- Keeps solder wire on its line just above the blade that feeds it.
- Datum: the outer face of the feeder's left wall. The wire runs straight down, its centre 14.25 from that face.
- The wire comes off a spool whose middle lies 11 behind this line, so it mostly pulls backward, with a few newtons.
- Fixing point: an M3 thread in the wall, 4.5 behind the wire's centre.
- Wire 0.8 to 1.6 in diameter, usually 1.0, at up to 60 mm/s. It must not be scraped or jump off.
- The teeth of a gear turn 13 below the fixing point.
- 400 a year, indoors.

The pull is light and mostly from the same side, so a fixed grooved post behind the wire is enough; a turning wheel would add a bearing for a few newtons. It is a single turned piece of 303 stainless, which soft solder slides over without wearing it.

The groove's floor is 8 across. Its radius of 4 plus half of a 1.0 wire puts the wire exactly 4.5 from the screw. For 1.6 wire the line shifts by 0.3, which the length down to the blade absorbs. The groove is 2 wide, so the thickest wire fits, and 1.5 deep to keep it from jumping out. Square rims would shave soft solder that wanders sideways: 1.0 wire has 0.5 of play to each side, 1.6 wire only 0.2. Both rims are therefore rounded to 0.3. That leaves 1.2 of straight wall above the floor, and the middle of 1.6 wire lies at 0.8, so the groove still holds it.

The post is 19 long with a 3.4 hole right through, and one M3 screw clamps it to the wall. Next to the wall it is 7 across. It widens by a cone to 11 at the groove, which is still over 7 mm clear of the gear.

CAD program (build123d, mm):

```python
"""Wire guide. Z = 0 is the wall's outer face; Z runs level out of the wall, along the screw."""

from build123d import *

CASE_X = (-383, -313)
GEAR_T = 4
GEAR_X = CASE_X[0] - 5
DISC_T = 5
BLADE_T = 0.5
WIRE_X = GEAR_X - GEAR_T - DISC_T - BLADE_T / 2


def profile(*points):
    """The half section (radius, z) of a round piece."""
    with BuildSketch(Plane.XZ) as section:
        Polygon(*points, align=None)
    return section.sketch


wire, (width, depth) = CASE_X[0] - WIRE_X, (2, 1.5)
with BuildPart() as guide:
    revolve(profile((1.7, 0), (3.5, 0), (3.5, wire - 6), (5.5, wire - 4), (5.5, wire - width / 2), (5.5 - depth, wire - width / 2), (5.5 - depth, wire + width / 2), (5.5, wire + width / 2),
                    (5.5, 18), (4.5, 19), (1.7, 19)), Axis.Z)
    rims = guide.edges().filter_by(GeomType.CIRCLE).filter_by_position(Axis.Z, wire - width, wire + width).group_by(SortBy.RADIUS)[-1]
    fillet(rims, 0.3)  # square rims would shave soft solder

result = guide.part
```
